A switch lever's bearing housing stands on a flat front plate, our datum. The shaft's axis is 38 mm in front of it, with a 9.94 mm journal at the right and a 12.94 mm one at the left. Two M5 screws come through the plate, 82 mm below and 36 mm above the axis. A 4.8 mm crank turns inside, reaching 18 mm forward of the axis. The lever's two cheeks run outside, 21.6 mm apart, closing to 8 mm apart from 54 mm below the axis. They stop on faces 22 mm from the datum, at worst with 2 kN, 5 to 10.5 mm above the axis. The bearings see up to 2.5 kN, acting 3 mm right of the middle. An 8 mm padlock shackle must lock the lever 70 mm below the axis. It is handled daily, indoors; 3,000 a year.

Bearings, screw bosses, stop faces and a padlock rib in one hollow piece call for a casting, and zinc die casting gives 2.2 mm walls and cored holes. Only the bores, the padlock hole and the threads are machined.

A pedestal 26 mm wide and 22 high carries a 21 mm wide nose that fits between the cheeks. The cheeks land on the ledges beside the nose, right above the pedestal's side walls, so the stop load goes straight down into them.

The shaft bores are 10 and 13 mm. The 2.5 kN acts nearer the right wall, whose 10 mm bore takes about two-thirds of it: 1,700 / (10 x 2.2) = 77 MPa. Below the nose the housing thins to a 5.8 mm rib that passes between the closed-up cheeks; its 8.5 mm hole takes the shackle. The bosses are tapped M5, 12 mm deep, from behind, so no screw shows outside. The casting is painted.

The part in CadQuery (millimetres):

```python
"""Handle housing."""

import math

import cadquery as cq

M5 = 5
WALL, PEDESTAL_W, PEDESTAL_H, PEDESTAL_ENDS = 2.2, 26, 22, (-92, 46)
BODY_W, BODY_H, BODY_ENDS, RIB_W = 21, 59, (-43.5, 28), 5.8
SHAFT_H = 38
SHAFT_BORE = 10
SLEEVE_SEAT = 13
HOUSING_SCREWS, TAP_DEPTH = (-82, 36), 12
PADLOCK_DROP, PADLOCK_D = 70, 8.5  # takes an 8 mm shackle


def deck_edges(part):
    """Rim of the pedestal's face, and the roots of what stands on it."""
    return part.faces("|Z").sort(lambda f: f.Center().z)[1].edges()


def at_screws():
    """Workplane on the underside with a point at each housing screw."""
    return cq.Workplane("XY").pushPoints([(0, y) for y in HOUSING_SCREWS])


def housing_form(inset):
    """Pedestal and nose of the housing; with an inset, the room inside them."""
    (low, high), (chin, brow) = PEDESTAL_ENDS, BODY_ENDS
    top_chin, top_brow = chin + 1.5, brow - 4
    body = (
        cq.Workplane("XY", origin=(0, 0, PEDESTAL_H - inset))
        .moveTo(0, (chin + brow) / 2)
        .rect(BODY_W - 2 * inset, brow - chin - 2 * inset)
        .workplane(offset=BODY_H - PEDESTAL_H)
        .moveTo(0, (top_chin + top_brow) / 2)
        .rect(BODY_W - 1.2 - 2 * inset, top_brow - top_chin - 2 * inset)
        .loft(ruled=True)
    )
    body = body.edges(">Z").edges(">Y").fillet(11 - inset)
    body = body.edges(">Z").edges("<Y").fillet(4 - inset)
    body = (
        body.edges()
        .filter(lambda e: abs(e.Center().x) > 1 and e.Center().z > PEDESTAL_H)
        .fillet(0.8 if inset else 2)
    )
    outline = (
        cq.Sketch()
        .rect(PEDESTAL_W - 2 * inset, high - low - 2 * inset)
        .vertices()
        .fillet(4.5 - inset)
    )
    pedestal = (
        cq.Workplane("XY", origin=(0, (low + high) / 2, 0))
        .placeSketch(outline)
        .extrude(PEDESTAL_H - inset, taper=1.3)
    )
    form = body.union(pedestal)
    if inset:
        form = deck_edges(form).fillet(0.8)
    return form


def housing_rib():
    (low, high), (chin, brow) = PEDESTAL_ENDS, BODY_ENDS
    crest = [
        (low + 3, PEDESTAL_H),
        (high - 1.6, PEDESTAL_H),
        (high - 4, 45),
        (brow - 11, BODY_H - 0.5),
        (chin - 10, BODY_H - 0.5),
        (low + 9, 46),
    ]
    rib = (
        cq.Workplane("YZ", origin=(-RIB_W, 0, 0))
        .polyline(crest)
        .close()
        .extrude(2 * RIB_W)
    )
    rib = rib.edges("|X").edges(cq.selectors.BoxSelector((-1, low, 40), (1, 0, BODY_H))).fillet(16)
    rib = rib.edges("|X").edges(cq.selectors.BoxSelector((-1, 0, 40), (1, high, BODY_H))).fillet(4)

    foot = RIB_W / 2
    tip = foot - (BODY_H - PEDESTAL_H) / math.tan(math.radians(89.3))
    section = (
        cq.Workplane("XZ", origin=(0, -low, 0))
        .polyline([(-foot, PEDESTAL_H), (foot, PEDESTAL_H), (tip, BODY_H), (-tip, BODY_H)])
        .close()
        .extrude(-2 * low)
    )
    return (
        rib.intersect(section)
        .edges()
        .filter(lambda e: abs(e.Center().x) > 1 and e.Center().z > PEDESTAL_H + 1)
        .fillet(1)
    )


def housing_casting():
    low, high = PEDESTAL_ENDS
    casting = housing_form(0).union(housing_rib())
    casting = deck_edges(casting).fillet(0.4)
    casting = casting.cut(housing_form(WALL))

    # cored screw bosses
    ceiling = PEDESTAL_H - WALL
    boss = cq.Solid.makeCone(4.5, 5, ceiling)
    core = cq.Solid.makeCone(1.9, 1.45, PEDESTAL_H - 4)
    casting = casting.union(at_screws().eachpoint(lambda loc: boss.moved(loc)))
    casting = (
        casting.edges("%CIRCLE")
        .edges(cq.selectors.BoxSelector((-1, low, ceiling - 0.5), (1, high, ceiling + 0.5)))
        .fillet(0.8)
    )
    return casting.cut(at_screws().eachpoint(lambda loc: core.moved(loc)))


casting = housing_casting()
housing = (
    casting
    .cut(at_screws().circle(M5 / 2).extrude(TAP_DEPTH))
    .cut(at_screws().circle(2.1).extrude(TAP_DEPTH + 3))
)
for y, d in ((0, SHAFT_BORE), (-PADLOCK_DROP, PADLOCK_D)):
    housing = housing.cut(
        cq.Workplane("YZ", origin=(-BODY_W, y, SHAFT_H)).circle(d / 2).extrude(2 * BODY_W)
    )
housing = housing.cut(
    cq.Workplane("YZ", origin=(0, 0, SHAFT_H)).circle(SLEEVE_SEAT / 2).extrude(-BODY_W)
)

result = housing
```
